- Gives the driving wheel of a small walking toy its grip. The wheel turns one way only, so the foot pushes against the floor through this piece.
- Wheel: plain acetal rim, 12.0 mm across and 5.4 mm wide, bevelled by 0.4 mm on one edge, from which the piece is put on.
- The axle runs 8 mm above the floor.
- The opening round it is 17.2 mm long and 6.4 mm wide.
- Load: up to the toy's whole weight, 2.1 N, on smooth hard floors, with household dust.
- It must stay on without glue.
- 400,000 a year.

Acetal slides on a smooth floor, so the tread has to be a soft ring. TPE grips, and is injection moulded without the cure that rubber needs.

The bore is 11.7 mm, so the ring is stretched by 2.5% on the 12 mm rim and holds by its own tension. It is as wide as the rim, 5.4 mm, which leaves 0.5 mm at either side in the opening.

The outside is 16 mm, from the axle's height of 8 mm. Stretching adds about 0.2 mm, well inside the opening's 17.2.

Thirty-six grooves of 0.35 mm radius run across the tread. They give it edges that bite and somewhere for dust to go. About 1.8 mm of material remains under them.

The mould parts at the middle of the width, with the gate on one side face, away from the tread.

The part in CadQuery (millimetres):

```python
"""Tyre."""

import cadquery as cq

SIDE = "XZ"
REAR_WHEEL_D = 16.0
TREAD_HALF = 2.7
TYRE_BORE, TYRE_STRETCH, TYRE_RIBS = 12.0, 0.025, 36

r = REAR_WHEEL_D / 2
grooves = (
    cq.Workplane(SIDE)
    .workplane(offset=-TREAD_HALF)
    .polarArray(r, 180 / TYRE_RIBS, 360, TYRE_RIBS)
    .circle(0.35)
    .extrude(2 * TREAD_HALF)
)
tyre = (
    cq.Workplane(SIDE)
    .workplane(offset=-TREAD_HALF)
    .circle(r)
    .circle(TYRE_BORE / 2 * (1 - TYRE_STRETCH))
    .extrude(2 * TREAD_HALF)
    .cut(grooves)
)

result = tyre
```
